- Joins two toothed pulleys in the roll drive of a robot arm and turns with them at up to 1,200 rpm, upright.
- Datum: lower face of the lower bearing. Two 698 bearings (8 x 19 x 6) sit at 0 to 6 and 13 to 19 mm, with a spacer between their inner rings. The inner rings are Ø11.5 outside; the outer rings begin at Ø12.
- Above them a pinion fills 19 to 33 mm and a wheel 33 to 43 mm, both bored Ø8.
- Both inner rings, the spacer and both pulleys must be clamped as one stack, put on from above.
- The arm's floor lies 2.5 mm below the datum.
- 1.3 N m passes from wheel to pinion, in both directions, without slip.
- The pinion's belt pulls sideways with 225 N, tension included, at 28 mm.
- 300 a year.

A collar at the foot and a thread in the top clamp the whole stack. The collar is Ø11, so it bears on the inner ring only, and 1.5 mm high, which leaves 1 mm to the floor. The shaft ends 0.5 mm below the wheel's face, so a washer presses on the wheel and not on the shaft. The M3 thread is 7 mm deep.

C45 is turned, and the bearing seat is ground to 8.006 mm. Above the seat the shaft drops to 7.98 mm, so the bearings slide freely down to the seat, and the pulleys go on by hand.

One keyway for a 2 x 2 x 16 key, 1.2 mm deep, drives both pulleys. It leaves 1.3 mm of steel over the end thread.

The belt bends the shaft by 225 N x 12 mm = 2.7 N m at the upper bearing. On Ø8 that is 54 MPa, low for C45.

The model, in CadQuery:

```python
"""Countershaft.

It stands on z = 0, the collar's underside, 1.5 mm below the datum.
HOUSING_Z, HOUSING_TOP, FIRST_LEVEL, COUNTER_TOP and COUNTER_KEY_Z are heights above the robot's table, where the datum lies at 229.
"""

import cadquery as cq

PITCH = {3: 0.5, 4: 0.7, 5: 0.8, 6: 1, 8: 1.25}
LEAD_IN = 0.5
SLIP = 0.02  # a pilot is this much under its bore
NARROW_FACE = 7
FIRST_LEVEL = 265
BEARING_BORE = 8
BEARING_WIDTH = 6
BEARING_SPACER = 7
BEARING_SEAT = BEARING_BORE + 0.006  # k5
INNER_SHOULDER = 11
SHOULDER_HEIGHT = 1.5
HOUSING_Z = 227.5
HOUSING_TOP = HOUSING_Z + SHOULDER_HEIGHT + 2 * BEARING_WIDTH + BEARING_SPACER
COUNTER_TOP = FIRST_LEVEL + NARROW_FACE
COUNTER_KEY = 2
COUNTER_KEY_LENGTH = 16
COUNTER_KEY_Z = 261
COUNTER_KEY_SUNK = 1.2


def tapped(face, size, depth):
    """Blind threads, drilled two pitches deeper."""
    return face.cboreHole(size - PITCH[size], size, depth, depth + 2 * PITCH[size])


HOUSING_HEIGHT = HOUSING_TOP - HOUSING_Z
COUNTER_LENGTH = COUNTER_TOP - 0.5 - HOUSING_Z
COUNTER_SEAT = HOUSING_HEIGHT - 0.5
COUNTER_PROFILE = [(INNER_SHOULDER / 2, 0), (INNER_SHOULDER / 2, SHOULDER_HEIGHT), (BEARING_SEAT / 2, SHOULDER_HEIGHT), (BEARING_SEAT / 2, COUNTER_SEAT),
                   ((BEARING_BORE - SLIP) / 2, COUNTER_SEAT + 0.5), ((BEARING_BORE - SLIP) / 2, COUNTER_LENGTH - LEAD_IN), ((BEARING_BORE - SLIP) / 2 - LEAD_IN, COUNTER_LENGTH)]


def key_plan(width, length, floor, z):
    """A parallel key's outline on the floor of its keyway, which looks toward +x."""
    return cq.Workplane("YZ", origin=(floor, 0, z)).slot2D(length, width, 90)


keyway = key_plan(COUNTER_KEY, COUNTER_KEY_LENGTH, BEARING_BORE / 2 - COUNTER_KEY_SUNK, COUNTER_KEY_Z - HOUSING_Z).extrude(COUNTER_KEY)

shaft = (
    cq.Workplane("XZ")
    .polyline([(0, 0), *COUNTER_PROFILE, (0, COUNTER_LENGTH)])
    .close()
    .revolve(360, (0, 0), (0, 1))
    .cut(keyway)
)
shaft = tapped(shaft.faces(">Z").workplane(origin=(0, 0, COUNTER_LENGTH)), 3, 7)

result = shaft
```
